This piece closes the outer end of a drone's arm and anchors the pod beneath it. Measured from the motor's axis and the tube's centre, with outward positive: the bore is 20.4 mm square with 2.2 mm corners and ends at +20, with 1.4 mm free beyond. M3 pod screws enter from both sides at -9 and +13, 5.5 mm below centre. Cable slots in the underside measure 12 x 14.5 mm at -14.5 and 14.5 x 13 mm at +9.25, length first; plugs of 11.7 x 5.3 and 10.2 x 5.2 mm pass them, as do the motor's screws at -12.5 and +12.5. A loose plate, 36 x 15.6 x 1.2 mm, must wait under the top wall for those screws. A hard landing pushes each inner pod screw down with about 160 N. Yearly need: 400.

Threads, cable edges and a loose plate must all be served inside a closed tube, and one sintered PA12 piece can do it.

It is 20 mm square and 41 mm long, with 0.2 mm of clearance a side and a 1 mm end cap. Four bosses, 8 mm wide, hold heat-set M3 inserts 4 mm long. Each boss runs down into the floor, so the screws' downward push reaches the tube's bottom wall.

The floor is 1 mm thick. Its two openings keep at least 0.7 mm inside the edges of the tube's slots, so cables rub on nylon and not on metal, and both plugs still pass.

Above each boss a post, 3 mm wide, carries the loose plate on a narrow ledge, 0.2 mm below its final place. The motor screws then draw it up against the wall.

CAD program (CadQuery, mm):

```python
"""Arm plug. Closes the tube, lines the wire slots, and carries the backing plate and the inserts for the pod's screws."""

import cadquery as cq

TUBE, TUBE_WALL, TUBE_R = 22, 0.8, 3
PRINT_GAP, SLIDE_GAP = 0.2, 0.4     # a sintered piece: pushed on, sliding
INSERT_D = 4
BOSS_D = 8
TUBE_END = 20
TUBE_BORE = TUBE - 2 * TUBE_WALL
WIRE_SLOTS = ((-14.5, 12, 14.5), (9.25, 14.5, 13))  # in the underside, for the motor's plug and the loom's: x, length, width
SLOT_R, SLOT_LINER = 2.5, 0.7
POD_SCREW_XS, POD_SCREW_Z = (-9, 13), -5.5                   # two from each side
PLUG_W, PLUG_L, PLUG_FLOOR, PLUG_INSERT_L = TUBE_BORE - SLIDE_GAP, 41, 1, 4
BACKING, BACKING_LEDGE = (36, 15.6, 1.2), 1
UP = (True, True, False)
POD_HOLES = [(x, POD_SCREW_Z) for x in POD_SCREW_XS]

front, shelf = BACKING[0] / 2 + PRINT_GAP, TUBE_BORE / 2 - BACKING[2] - PRINT_GAP
floor = PLUG_FLOOR - PLUG_W / 2
room = (
    cq.Workplane(origin=(front - PLUG_L, 0, floor))
    .box(PLUG_L, TUBE, TUBE, centered=(False, True, False))
    .union(
        cq.Workplane(origin=(front, 0, floor))
        .box(2 * (TUBE_END - front), PLUG_W - 3, PLUG_W - 4, centered=UP)
    )
)
for x, length, width in WIRE_SLOTS:
    room = room.union(
        cq.Workplane(origin=(x, 0, 0))
        .rect(length - 2 * SLOT_LINER, width - 2 * SLOT_LINER)
        .extrude(-TUBE)
        .edges("|Z")
        .fillet(SLOT_R - SLOT_LINER)
    )
for way in (-1, 1):  # four bosses, each with a post for the backing plate
    bosses = (
        cq.Workplane("XZ", origin=(0, way * (PLUG_W / 2 - PLUG_INSERT_L), 0))
        .pushPoints(POD_HOLES)
        .circle(BOSS_D / 2)
        .extrude(-way * TUBE)
        .pushPoints([(x, z - BOSS_D / 2) for x, z in POD_HOLES])
        .rect(BOSS_D, BOSS_D)
        .extrude(-way * TUBE)
    )
    posts = (
        cq.Workplane("XZ", origin=(0, way * (BACKING[1] / 2 - BACKING_LEDGE), 0))
        .pushPoints([(x, z + TUBE / 2) for x, z in POD_HOLES])
        .rect(3, TUBE)
        .extrude(-way * TUBE)
    )
    room = room.cut(bosses).cut(posts)
room = room.union(
    cq.Workplane(origin=(0, 0, shelf))
    .box(2 * front, BACKING[1] + SLIDE_GAP, TUBE, centered=UP)
)

flange = (
    cq.Workplane("YZ", origin=(TUBE_END, 0, 0))
    .rect(TUBE - 1, TUBE - 1)
    .extrude(1)
    .edges("|X")
    .fillet(TUBE_R)
)
inserts = (
    cq.Workplane("XZ")
    .pushPoints(POD_HOLES)
    .circle(INSERT_D / 2)
    .extrude(TUBE, both=True)
)
plug = (
    cq.Workplane("YZ", origin=(TUBE_END, 0, 0))
    .rect(PLUG_W, PLUG_W)
    .extrude(-PLUG_L)
    .edges("|X")
    .fillet(TUBE_R - TUBE_WALL)
    .faces("<X")
    .edges()
    .chamfer(0.4)
    .cut(room)
    .union(flange)
    .cut(inserts)
)

result = plug
```
